- Closes an access opening in a drone's deck. Two of the four openings per aircraft lead to seed fillers, two to clamp screws.
- Opening: 66 x 112 mm with 14 mm corner radii, in a 3 mm metal plate. Datum: the plate's top.
- A turntable swings across the openings, its underside 1.5 mm above the plate.
- Below the filler openings, a funnel's rim lies 3 mm under the plate's underside.
- Opened by hand at each refill, without tools, and must not shake out in flight.
- Splashed mud, dust and sun.
- 80 a year.

There are only 1.5 mm above the plate and 3 mm below it, so no hinge, knob or latch fits. The hatch is a sunken pan held by its own springs, printed in PA12 because the undercuts would make a mould complicated for 80 pieces.

The lip is 0.8 mm thick and overlaps the opening by 3 mm all round, which leaves 0.7 mm under the turntable. The pan's floor is 1.2 mm. At each end a 24 mm wide recess runs under the edge for a fingernail.

Each long side has a beam 1.5 mm thick, free over 38 mm and fixed at both ends, with a barb in its middle. The barb stands out 0.9 mm and has to give 0.6 to pass the plate. That strains the beam by 12 x 0.6 x 1.5 / 38² = 0.75%, low enough for daily use. The barb's upper face slopes at 45°, so a firm pull frees it; about 0.1 mm of play is left when shut. Beams and barbs end 2.6 mm below the plate, just clear of the funnel.

CAD program (build123d, mm):

```python
"""Deck hatch. A sunken pan over the filler neck or the clamp screw of a centre module; z = 0 is the deck's top."""

from build123d import *

DECK_T = 3
HATCH = (66, 112, 14)
ADD = Mode.ADD
CUT = Mode.SUBTRACT


def block(xs, ys, zs, mode=ADD):
    with Locations((min(xs), min(ys), min(zs))):
        Box(*(abs(b - a) for a, b in (xs, ys, zs)), align=Align.MIN, mode=mode)


def outline(corners):
    """A polygon; a corner's third number is its radius."""
    turn = sum(a[0] * b[1] - b[0] * a[1] for a, b in zip(corners, [*corners[1:], corners[0]]))
    with BuildSketch() as sketch:
        Polygon(*[c[:2] for c in corners[::1 if turn > 0 else -1]], align=None)
        for x, y, *radius in corners:
            if radius:
                fillet(sketch.vertices().sort_by_distance((x, y, 0))[0], radius[0])
    return sketch.sketch


def pad(size, at=(0, 0), grow=0):
    """A rectangle (width, depth, corner radius), grown all round."""
    with BuildSketch() as sketch:
        with Locations(at):
            RectangleRounded(size[0] + 2 * grow, size[1] + 2 * grow, size[2] + grow)
    return sketch.sketch


def prism(sketch, start, end, plane=Plane.XY, mode=ADD):
    extrude(plane.offset(start) * sketch, amount=end - start, dir=plane.z_dir, mode=mode)


wall, beam, span, x = 1.2, 1.5, 38, HATCH[0] / 2 - 0.3
with BuildPart() as part:
    prism(pad(HATCH, grow=3), 0, 0.8)
    prism(pad(HATCH, grow=-0.3), -DECK_T, 0)
    prism(pad(HATCH, grow=-5), wall - DECK_T, 0.8, mode=CUT)
    block((-12, 12), (2 - HATCH[1] / 2, HATCH[1] / 2 - 2), (wall - DECK_T, -0.4), CUT)  # nail grips
    for s in (-1, 1):  # a barb in the middle of a spring beam
        block((s * (x - 3), s * x), (-span / 2, span / 2), (-DECK_T, 0), CUT)
        block((s * (x - beam), s * x), (-span / 2 - 4, span / 2 + 4), (-DECK_T - 2.6, -0.6))
        barb = [(x, 0.2 - DECK_T), (x + 0.9, -DECK_T - 0.7), (x + 0.9, -DECK_T - 1), (x, -DECK_T - 2.6)]
        prism(outline([(s * a, b) for a, b in barb]), -4, 4, Plane.XZ)

result = part.part
```
